A patrol robot's power electronics need a weatherproof tray, 100 a year, hung by a rim round its open top. The rim is a separate 4 mm aluminium plate, welded on the walls' top edges, and a lid seals on it. Clear room below the rim is 360 × 268 × 67 mm. Positions are x, y in mm from the centre. Modules, each on two M4 screws 7 mm in from its +x+y and -x-y corners: converters 54 × 74 at (19, 79) and (77, 77); contactor 60 × 44 at (96, 14); fuse 30 × 70 at (146, 64); chopper 68 × 42 at (24, 17); inertial unit 36 × 36 at (-34, 30); battery 60 × 104 at (-5, -58). Boards 130 × 80 at (92, -54) and 120 × 80 at (-97, -54) stand on four M3 screws each, 5 mm in from the corners. A relay 114 × 99 × 22.5 lies at y = 40, clipped to a 7.5 mm deep top-hat rail that is welded to the -x wall. The tallest module is 40 mm, with cables above. Contents weigh about 1.5 kg.

The tray must hold water out, carry light modules and spread the converters' heat. Aluminium 5052 sheet, 1.5 mm thick, bends without cracking, welds well and conducts heat. It is laser-cut as a cross, and four walls are folded up. The corner seams and their bend reliefs are then welded shut. A moulded or cast tray would need a tool that 100 a year do not repay.

At 356 × 250 × 63 mm it leaves 2 mm at each end of the room and 4 mm below. Above the 40 mm modules about 21 mm remain for cables.

Every fixing hole is in the floor, cut with the blank: fourteen of 5.4 mm for M4 clinch nuts and eight of 4.2 mm for the boards' standoffs. Modules can then be screwed down from above, with nobody holding a nut below. The nuts stand 2 mm out underneath, within the 4 mm. Nuts and standoffs are both open through the floor, so all 22 must be capped from below with sealant.

CAD program (CadQuery, mm):

```python
"""Electronics box."""

import cadquery as cq

CLINCH = {4: (5.4, 7.9, 2), 5: (6.4, 8.7, 2), 6: (8.7, 11, 4)}  # hole, body, height
STANDOFF_D = 4.2
BOX = (356, 250, 63)
BOX_T = 1.5
BOARD_INSET = 5
POWER_BOARD = (130, 80)
CONTROL_BOARD = (120, 80)
BOX_UNITS = {"24 V converter": (19, 79, 54, 74, 32), "12 V converter": (77, 77, 54, 74, 32), "Contactor": (96, 14, 60, 44, 40), "Main fuse": (146, 64, 30, 70, 40),
             "Braking chopper": (24, 17, 68, 42, 30), "Inertial unit": (-34, 30, 36, 36, 14), "Release battery": (-5, -58, 60, 104, 16)}
POWER_BOARD_AT = (92, -54)
CONTROL_BOARD_AT = (-97, -54)
UNIT_INSET = 7


def four(x, y):
    return [(x, y), (-x, y), (-x, -y), (x, -y)]


def folded(plane, across, along, h, t):
    """A floor with two opposite walls, bent from a sheet of thickness t to the inner radius t."""
    side = across / 2
    wall = side - t / 2
    flange = h - 2 * t - 1
    return (
        cq.Workplane(plane)
        .moveTo(-side, h)
        .lineTo(-side, 2 * t)
        .tangentArcPoint((-side + 2 * t, 0), relative=False)
        .lineTo(side - 2 * t, 0)
        .tangentArcPoint((side, 2 * t), relative=False)
        .lineTo(side, h)
        .lineTo(side - t, h)
        .lineTo(side - t, 2 * t)
        .tangentArcPoint((side - 2 * t, t), relative=False)
        .lineTo(-side + 2 * t, t)
        .tangentArcPoint((-side + t, 2 * t), relative=False)
        .lineTo(-side + t, h)
        .close()
        .extrude(along / 2 - 2 * t - 0.5, both=True)
        .pushPoints([(-wall, h - flange / 2), (wall, h - flange / 2)])
        .rect(t, flange)
        .extrude(along / 2 - t - 0.2, both=True)  # the corner seams and their reliefs are welded shut; drawn open
    )


def unit_holes(w, l):
    """Large units stand on four screws, small ones on two."""
    spots = four(w / 2 - UNIT_INSET, l / 2 - UNIT_INSET)
    return spots if w * l > 7000 else spots[::2]


def unit_screws(units):
    return [(x + dx, y + dy) for x, y, w, l, _ in units.values() for dx, dy in unit_holes(w, l)]


def board_holes(size, at=(0, 0)):
    return [(at[0] + x, at[1] + y) for x, y in four(size[0] / 2 - BOARD_INSET, size[1] / 2 - BOARD_INSET)]


# The open nuts and standoffs in its floor are capped from below with neutral silicone, which is not drawn
w, l, h = BOX
t = BOX_T
part = folded("XZ", w, l, h, t).union(folded("YZ", l, w, h, t))

result = (
    part.copyWorkplane(cq.Workplane("XY", origin=(0, 0, t)))
    .pushPoints(unit_screws(BOX_UNITS))
    .hole(CLINCH[4][0], t)
    .pushPoints(board_holes(POWER_BOARD, POWER_BOARD_AT) + board_holes(CONTROL_BOARD, CONTROL_BOARD_AT))
    .hole(STANDOFF_D, t)
)
```
